This part is the floor that the lift ram of a pallet stacker stands on. Datum: the ram's axis, with z = 0 at the ram's underside and +x toward the truck's nose.

The ram's foot measures 72 mm in x by 124 in y and has 11 mm holes at (-24, 48) and (24, -48) for M10 x 35 screws; the foot is 20 mm thick. At relief pressure the ram pushes down with 35 kN. Below stands an upright cross plate, 20 mm thick, centred on x = 0 and cut to whatever height you leave it. The legs' inner faces are at y = ±127, and at this level their steel starts at about x = -4 and continues forward.

The lowered carriage comes close from behind. At |y| = 102 to 123 its ribs reach x = -24. At |y| = 80 a 16 mm threaded rod hangs at x = -50, down to z = -4. Touch neither. 400 a year, indoors.

Most of the 35 kN should go straight down into the cross plate, so the seat is a flat plate that spreads the foot and ties it to the legs. Over the foot's 124 mm of width, the 20 mm cross plate bears only 14 MPa.

I make it 20 mm thick, in S355. The M10 screws reach 15 mm past the foot, all of it in thread. The plate spans the full 254 mm between the legs and is welded to both.

In x it runs from -40 to 40, which carries the whole foot. Toward the legs its rear edge steps forward to x = -20. That leaves 4 mm to the carriage's ribs, and the slanted step between |y| = 64 and 94 passes the hanging rods with 9 mm.

The outline is laser-cut. The two threads are tapped after welding, so distortion cannot shift them against the ram's foot.

The model, in FreeCAD:

```python
"""Ram seat."""

import FreeCAD as App
import Part
from FreeCAD import Vector

FORK_Y = 195
LEG_T = 20
LEG_GAP = 96
FOOT_T = 20
RAM_BOLTS = [(-24, 48), (24, -48)]


def upright_edges(shape, x, y):
    """The upright edges of the foot at (x, y) and (x, -y)."""
    places = [Vector(x, v, -FOOT_T / 2) for v in (y, -y)]
    return [e for e in shape.Edges if any(e.CenterOfMass.distanceToPoint(p) < 0.01 for p in places)]


half = FORK_Y - LEG_GAP / 2 - LEG_T
corners = [(-40, 64), (-20, 94), (-20, half), (40, half)]
corners += [(x, -y) for x, y in reversed(corners)]
points = [Vector(x, y, -FOOT_T) for x, y in corners]

p = Part.Face(Part.makePolygon(points + points[:1])).extrude(Vector(0, 0, FOOT_T))
p = p.makeFillet(5, upright_edges(p, -40, 64))
p = p.makeFillet(10, upright_edges(p, -20, 94))
for x, y in RAM_BOLTS:
    p = p.cut(Part.makeCylinder(10 / 2, FOOT_T, Vector(x, y, -FOOT_T)))

result = p
Part.show(result)
```
